Please design the rod that carries a hollow ball float on a tank valve. It joins two castings whose facing ends are 251 mm apart. Their sockets will be machined to suit your rod's ends, but each can take only an end up to 9 mm across and 18 mm long.

The ball's centre lies 116 mm beyond the float-side face. With the tank flooded the ball pushes sideways with 55 N, and the rod must not stay bent. It must not rattle or work loose as the float bobs, and the ball has to come off by hand so that it passes a small access opening. Weight counts against the float's lift. Drinking water, 0 to 80 °C. Annual need: 10,000.

Bending is greatest at the valve-side socket: 55 N × (251 + 116) mm = 20 Nm. An 8 mm rod has a section modulus of 50.3 mm³, so the stress is about 400 MPa. Soft 304 would yield at about 230 MPa. Hard-drawn 304 wire with a yield of at least 750 MPa keeps the rod thin and light.

A plain thread would put that moment on its root and leave play. So each end is a 1:6 cone, 10 mm long, that seats tight in its socket and takes the bending. Behind it a 7 mm M6 tail only draws the cone home. Turning the ball by hand tightens both ends, and unscrews them again.

The two 17 mm ends bring the length to 285 mm. They are alike, so one turning program cuts both and the rod fits either way round.

CAD program (CadQuery, mm):

```python
"""Rod."""

import cadquery as cq

ROD_D, ROD_L = 8, 285
CONE_L, TAPER = 10, 1 / 6  # each end is a cone that seats without play and takes the bending
TAIL_D = 6
TAIL_L = 7
TAIL_CHAMFER = 0.6
ROD_IN = CONE_L + TAIL_L

end = [(0, 0), (TAIL_D / 2 - TAIL_CHAMFER, 0), (TAIL_D / 2, TAIL_CHAMFER), (TAIL_D / 2, TAIL_L),
       ((ROD_D - TAPER * CONE_L) / 2, TAIL_L), (ROD_D / 2, ROD_IN)]

result = (
    cq.Workplane("XZ")
    .polyline(end + [(r, ROD_L - z) for r, z in reversed(end)])
    .close()
    .revolve(360, (0, 0), (0, 1))
)
```
